The base of a 2U rack box lies on shelf rails, carries 13 kg and must pass a 450 mm opening with a 4.5 mm stud each side; 2,000 a year. From the centreline (x), front face (y) and underside (z) it takes a supply on M3 threads at x ±65, y 275/335, z 4; M4 studs at x ±93, y 270/400 and x 28, y 376/392; M3 standoffs at x 120/190, y 255/305; rail studs, 4 mm shank, at y 285, z 20.5; snap hooks 17.6 wide at x 0/±196, y 21–26; ear screws M3 at y 28, z 79; and walls and ears with 3.2 mm locating holes at x ±15.7/±181.4, y 40/195, x ±150, y 227/423, and y 40, z 20/68. At the front it meets a frame, whose legs have their backs at y 5 and leave two drive bays open, 150 wide, at x ±98.5; at the rear it ends against a panel at y 434. The lid's underside is at z 87; its 2.5 mm pins, at y 161/329, z 82.5, slide back 8 mm and lift.

Floor and side walls are one folded sheet, 440 mm wide, so with both studs it measures 449. The rails support the floor, so 1 mm galvanised steel is enough, and it can be spot-welded without later paint. A turret punch makes the holes and the pressed forms in one set-up; the brake folds the walls and hems.

Sixteen half-shear pegs, 3 mm across and 0.5 high, enter the neighbours' holes and place them for welding. Four dimples raise the supply by 3 mm, so its 2.4 mm screw heads stay above the underside and the box lies flat on its rails.

The wall tops are hemmed inward, which stiffens them and gives hands a round edge. At 86.4 mm they leave 0.6 under the lid for a foam strip. Between the hems, L slots take the lid's pins. Each has a 4 mm mouth and a ramp that falls 0.8 mm, so sliding the lid forward draws it down.

The part in CadQuery (millimetres):

```python
"""Pan."""

import cadquery as cq

T, EAR_T = 1, 2
CLEAR_D = 3.4
FLOAT_D = 4
CLINCH_M3 = 4.2
EARTH_D = 4
PEG_D = 3
PEG_H = 0.5
PEG_X = 150
PEG_YS = (40, 195)
H = 88
BODY_W, DEPTH = 440, 435
SIDE_X = BODY_W / 2
REAR_Y = DEPTH - T
WALL_H, FLOOR_Y, SILL_Y = 86.4, 9, 2  # the walls' height and front edge; the floor's edge under the bays
EAR_Y = 6
EAR_SCREW = (28, 79)
LEG_Y = EAR_Y - EAR_T
STRIP_Y = 76
FRAME_PLAY = 0.3
RELIEF = 1.5
FOOT, HEM = 20, 5  # weld flange of cross wall and rear panel; the hems' leg
STUD_Y, STUD_Z = 285, 20.5  # rail studs: the box lies on the rack's shelf rails, whose catches stop it by these
STUD_SHANK = 4
LIP_H = 10
COVER_SLIDE = 8
PIN_YS, PIN_D, PIN_LIFT, PIN_SLOT = (161, 329), 2.5, 0.1, 3.3
PIN_Z = 82.5
BAY_X, BAY_W = 98.5, 150
HOOK_X, WINDOW_W, WINDOW_Y, WINDOW_L = 196, 18, 21, 5  # windows that the snap hooks catch in
DRIVE_W = 146
DRIVE_PLAY = 0.25
TRAY_W = DRIVE_W + 2 * (DRIVE_PLAY + T)
TRAY_END = 215
TRAY_PLAY = 0.6
SUPPLY_Y = 305
SUPPLY_HOLES = (130, 60)
DIMPLE_D = 10
DIMPLE_H = 3
HOOD_W = 170
HOOD_FOOT = 16
HOOD_STUD_YS = (270, 400)
EARTH_X, EARTH_YS = 28, (392, 376)  # one stud for the inlet, one for the supply
CONTROL_AT = (155, 280)
CONTROL_HOLES = (70, 50)
SIDES = (-1, 1)
ON_Z = (True, True, False)
FROM_FRONT = (True, False, False)


def seat(side, x, y, z):
    return cq.Location((side * x, y, z), (0, 1, 0), side * 90)


GUIDE = TRAY_W / 2 + TRAY_PLAY
WALL_PEGS = [cq.Location((bay * BAY_X + s * (GUIDE + 8), y, T)) for bay in SIDES for s in SIDES for y in PEG_YS]
CROSS_PEGS, REAR_PEGS = ([cq.Location((s * PEG_X, y, T)) for s in SIDES] for y in (TRAY_END + 12, DEPTH - 12))
EAR_PEGS = [seat(s, SIDE_X, PEG_YS[0], H / 2 + k * 24) for s in SIDES for k in SIDES]
PEGS = WALL_PEGS + CROSS_PEGS + REAR_PEGS + EAR_PEGS
HEMS = ((STRIP_Y + 4, PIN_YS[0] - 9), (PIN_YS[0] + 17, TRAY_END - 4), (TRAY_END + FOOT, PIN_YS[1] - 9), (PIN_YS[1] + 17, DEPTH - FOOT - 2))
SUPPLY_SEATS = [(i * SUPPLY_HOLES[0] / 2, SUPPLY_Y + j * SUPPLY_HOLES[1] / 2) for i in SIDES for j in SIDES]
DIMPLES = [cq.Location((x, y, T)) for x, y in SUPPLY_SEATS]
HOOD_STUDS = [(s * (HOOD_W + HOOD_FOOT) / 2, y) for s in SIDES for y in HOOD_STUD_YS]
EARTH_STUDS = [(EARTH_X, y) for y in EARTH_YS]
CONTROL_SEATS = [(CONTROL_AT[0] + i * CONTROL_HOLES[0] / 2, CONTROL_AT[1] + j * CONTROL_HOLES[1] / 2) for i in SIDES for j in SIDES]
HOOK_XS = (-HOOK_X, 0, HOOK_X)


def holes(plane, points, d):
    """Drills right through the pan, square to the plane."""
    return cq.Workplane(plane).pushPoints(points).circle(d / 2).extrude(SIDE_X + T, both=True)


def raised(body, places, form):
    """Presses a form up from the sheet: z = 0 is the face that it stands on."""
    for place in places:
        body = body.union(form.moved(place))
        body = body.cut(form.moved(place * cq.Location((0, 0, -T))))
    return body


def hem(side, start, stop):  # turned inward
    x, z = SIDE_X, WALL_H - 2 * T
    return (
        cq.Workplane("XZ", origin=(0, start, 0))
        .moveTo(side * x, z - T)
        .lineTo(side * x, z)
        .threePointArc((side * (x - 2 * T), WALL_H), (side * (x - 4 * T), z))
        .lineTo(side * (x - 4 * T), z - HEM)
        .lineTo(side * (x - 3 * T), z - HEM)
        .lineTo(side * (x - 3 * T), z)
        .threePointArc((side * (x - 2 * T), WALL_H - T), (side * (x - T), z))
        .lineTo(side * (x - T), z - T)
        .close()
        .extrude(start - stop)
    )


top, end = PIN_Z + PIN_D / 2 + PIN_LIFT, COVER_SLIDE + PIN_D / 2

# floor and side walls, bent from one sheet
inside = (
    cq.Workplane("XY", origin=(0, FLOOR_Y, T))
    .box(BODY_W - 2 * T, REAR_Y - FLOOR_Y, WALL_H - T, centered=FROM_FRONT)
    .edges("|Y and <Z")
    .fillet(T)
)
pan = (
    cq.Workplane("XY", origin=(0, FLOOR_Y, 0))
    .box(BODY_W, REAR_Y - FLOOR_Y, WALL_H, centered=FROM_FRONT)
    .edges("|Y and <Z")
    .fillet(2 * T)
    .cut(inside)
)

# the floor runs on to the frame's legs, and under the bays as a sill
pan = pan.union(
    cq.Workplane("XY", origin=(0, LEG_Y + T + FRAME_PLAY, 0)).box(BODY_W - 8, FLOOR_Y, T, centered=FROM_FRONT)
).union(
    cq.Workplane("XY").pushPoints([(s * BAY_X, SILL_Y) for s in SIDES]).box(BAY_W - 1, FLOOR_Y, T, centered=FROM_FRONT)
)

for start, stop in HEMS:
    pan = pan.cut(cq.Workplane("XY", origin=(0, (start + stop) / 2, WALL_H)).box(BODY_W, stop - start + 2 * RELIEF, 5))
    for s in SIDES:
        pan = pan.union(hem(s, start, stop))

# L slots, whose ramps draw the cover's pins down
for y in PIN_YS:
    pan = pan.cut(
        cq.Workplane("YZ", origin=(0, y, top))
        .polyline([(-2, -PIN_SLOT), (end, -PIN_SLOT), (end, LIP_H), (end - 4, LIP_H), (end - 4, 0.8), (end - 7, 0), (-2, 0)])
        .close()
        .extrude(SIDE_X, both=True)
    )

pan = raised(pan, DIMPLES, cq.Solid.makeCone(DIMPLE_D / 2 + DIMPLE_H, DIMPLE_D / 2, DIMPLE_H))  # they hide the supply's screw heads
pan = raised(pan, PEGS, cq.Solid.makeCylinder(PEG_D / 2, PEG_H))

result = (
    pan.cut(cq.Workplane("XY").pushPoints([(x, WINDOW_Y + WINDOW_L / 2) for x in HOOK_XS]).box(WINDOW_W, WINDOW_L, 2 * T))
    .cut(holes("XY", SUPPLY_SEATS, CLEAR_D))
    .cut(holes("XY", HOOD_STUDS + EARTH_STUDS, EARTH_D))
    .cut(holes("XY", CONTROL_SEATS, CLINCH_M3))
    .cut(holes("YZ", [(STUD_Y, STUD_Z)], STUD_SHANK + 0.1))
    .cut(holes("YZ", [EAR_SCREW], FLOAT_D))
)
```
